The last gear in a towing robot's axle drive turns the differential. It meshes with a 17-tooth spur pinion of module 2.5 and 20° pressure angle, whose teeth are 36 mm long, at a centre distance of 127.5 mm. The ratio must be 5:1.

It sits on the differential's seat, 103.97 mm in diameter, against a flange 148 mm across with eight M10 threads on a 126 mm circle. From the flange's face the seat is 36 mm long. The pinion's teeth run from 3 mm behind that face to 33 mm in front of it.

The torque is 290 N m rated and 660 N m peak, in both directions, at 67 rpm in an oil bath. The housing leaves a radius of 113 mm round the axis. We need 100 a year.

Five times 17 gives 85 teeth, and the centre distance then comes out at 2.5 × (17 + 85) / 2 = 127.5 mm. The tips are 217.5 mm across, about 4 mm inside the housing.

I make the face 30 mm wide, so the pinion's 36 mm overlaps it by 3 mm at each end and a small axial shift costs no contact. At peak the teeth carry 660 / 0.10625 = 6,210 N, which is about 6,210 / (30 × 2.5 × 0.44) = 190 MPa at the root. 16MnCr5 is turned, drilled, hobbed and case-hardened, for hard flanks over a tough core.

The 104 mm bore is ground after hardening, because it centres the teeth on the differential. Eight 11 mm holes pass the M10 screws, with 5.5 mm of steel left between them and the bore. The teeth are thinned by 0.15 mm for backlash, and the bore's edges are chamfered so that the gear starts easily on its seat.

CAD program (FreeCAD, mm):

```python
"""Ring gear."""

import math
import FreeCAD as App
import Part
from FreeCAD import Vector

UP = Vector(0, 0, 1)
CLEAR = {3: 3.4, 4: 4.5, 5: 5.5, 6: 6.6, 8: 9, 10: 11, 12: 13.5, 16: 17.5}
PRESSURE_ANGLE = 20
FINAL = (2.5, 17, 85)
DIFF_D = 104
DIFF_PCD = 126
DIFF_BOLTS = 8
RING_W = 30
BACKLASH = 0.15


def circle_of(diameter, count, first=0, centre=(0, 0)):
    turns = [math.radians(first + k * 360 / count) for k in range(count)]
    return [(centre[0] + diameter / 2 * math.cos(a), centre[1] + diameter / 2 * math.sin(a)) for a in turns]


def involute_teeth(module, teeth, thickness, root, tip):
    """Teeth of this thickness on the pitch circle, between two radii; one of them lies on +x."""
    pitch = module * teeth / 2
    base = pitch * math.cos(math.radians(PRESSURE_ANGLE))

    def unwound(r):
        a = math.acos(min(base / r, 1))
        return math.tan(a) - a

    def half(r):
        return thickness / (2 * pitch) + unwound(pitch) - unwound(r)

    def polar(r, a):
        return Vector(r * math.cos(a), r * math.sin(a), 0)

    def flank(points):
        curve = Part.BSplineCurve()
        curve.interpolate(points)
        return curve.toShape()

    low = max(base, root)
    radii = [low + (tip - low) * f for f in (0, 0.2, 0.45, 0.7, 1)]
    edges = []
    for middle in (2 * math.pi * k / teeth for k in range(teeth)):
        start, end = middle - half(low), middle + half(low)
        if low > root:
            edges.append(Part.LineSegment(polar(root, start), polar(low, start)).toShape())
        edges.append(flank([polar(r, middle - half(r)) for r in radii]))
        edges.append(Part.Arc(*(polar(tip, middle + a) for a in (-half(tip), 0, half(tip)))).toShape())
        edges.append(flank([polar(r, middle + half(r)) for r in reversed(radii)]))
        if low > root:
            edges.append(Part.LineSegment(polar(low, end), polar(root, end)).toShape())
        edges.append(Part.Arc(*(polar(root, middle + a) for a in (half(low), math.pi / teeth, 2 * math.pi / teeth - half(low)))).toShape())
    return Part.Face(Part.Wire(edges))


def gear_outline(module, teeth):
    return involute_teeth(module, teeth, math.pi * module / 2 - BACKLASH, module * (teeth / 2 - 1.25), tip_d(module, teeth) / 2)


def tip_d(module, teeth):
    return module * (teeth + 2)


def holes(shape, diameter, places, width):
    return shape.cut([Part.makeCylinder(diameter / 2, width + 2, Vector(x, y, -1)) for x, y in places])


def gear(module, teeth, width, hole):
    wheel = gear_outline(module, teeth).extrude(UP * width)
    wheel = holes(wheel, hole, [(0, 0)], width)
    rims = [e for e in wheel.Edges if isinstance(e.Curve, Part.Circle) and e.isClosed()]
    return wheel.makeChamfer(0.5, rims)


ring = gear(FINAL[0], FINAL[2], RING_W, DIFF_D)
ring = holes(ring, CLEAR[10], circle_of(DIFF_PCD, DIFF_BOLTS), RING_W)

result = ring
Part.show(result)
```
